A vacuum blower stands upright in a round housing. We need the partition that centres it, holds it down on its foam gasket, and keeps the fan's exhaust below from mixing with the motor's cooling air above.

Work from the blower's axis. The fan case is 145 in diameter with a flat top; the motor frame, 95 in diameter, rises through the middle. The housing's bore is 248.2. Three posts with M5 studs stand at radius 117.5, at 0°, 120° and 240°. Before clamping, the fan case stands 4 mm above the posts; pulling it down takes about 330 N.

On top sits an electrical coupler, held from below by two M3 screws. They lie on a line square to the 170° radius, 88 out, at 4 and 16 mm clockwise of it. Twelve a year.

Everything asked for lies in one plane, so this is a flat disc, laser-cut from 2.28 mm 5052 sheet.

The outside is 247 mm, which leaves 0.6 mm all round in the housing: enough to drop in, and little for air to leak through. The centre hole is 95.6 mm, 0.3 mm clear of the motor frame, so the hole itself centres the blower. The ring between radius 47.8 and 72.5 bears on the fan case's top.

Pulled down onto the three posts, the disc squeezes the gasket. A rigid disc would put 110 N on each post, but this sheet gives way: reckoned as a ring held at three places, 45 mm out from the fan case's edge, it would bend by about 2.3 mm under 330 N. That is 143 N/mm against the gasket's 82 N/mm, so of the 4 mm about 1.5 mm goes into the sheet and 2.5 mm into the gasket. The blower is held down with about 210 N, or 70 N a post.

Post holes are 5.5 mm and leave 3.2 mm of metal to the rim. Two 3.4 mm holes take the coupler's screws.

CAD program (FreeCAD, mm):

```python
"""Baffle."""

import FreeCAD as App
import Part
from FreeCAD import Vector
from math import cos, radians, sin

CLEAR = {3: 3.4, 4: 4.5, 5: 5.5, 6: 6.6, 8: 9, 10: 11}
ENDS = (1, -1)
POST_R = 117.5
POST_ANGLES = (0, 120, 240)
FRAME_D = 95
BAFFLE_T = 2.28
BAFFLE_D = 247
BAFFLE_HOLE = FRAME_D + 0.6
COUPLER_ANGLE, COUPLER_R, COUPLER_SIZE, COUPLER_PITCH = 170, 88, (40, 22, 18), 12  # the blower's keyed plug, on the baffle
Z = Vector(0, 0, 1)


def polar(r, angle):
    return Vector(r * cos(radians(angle)), r * sin(radians(angle)), 0)


def holes(points, d):
    """Cutters for round holes through the baffle."""
    return [Part.makeCylinder(d / 2, BAFFLE_T + 2, p - Z) for p in points]


ON_BAFFLE = App.Placement(polar(COUPLER_R, COUPLER_ANGLE), App.Rotation(Z, COUPLER_ANGLE + 90))
COUPLER_SCREWS = [Vector(end * COUPLER_PITCH / 2 - COUPLER_SIZE[0] / 4, 0, 0) for end in ENDS]


def make_baffle():
    """Centres the blower, clamps it on its gasket, and parts the working air from the cooling air"""
    baffle = Part.makeCylinder(BAFFLE_D / 2, BAFFLE_T)
    cutters = holes([Vector(0, 0, 0)], BAFFLE_HOLE)
    cutters += holes([polar(POST_R, a) for a in POST_ANGLES], CLEAR[5])
    cutters += holes([ON_BAFFLE.multVec(p) for p in COUPLER_SCREWS], CLEAR[3])
    return baffle.cut(cutters)


result = make_baffle()
Part.show(result)
```
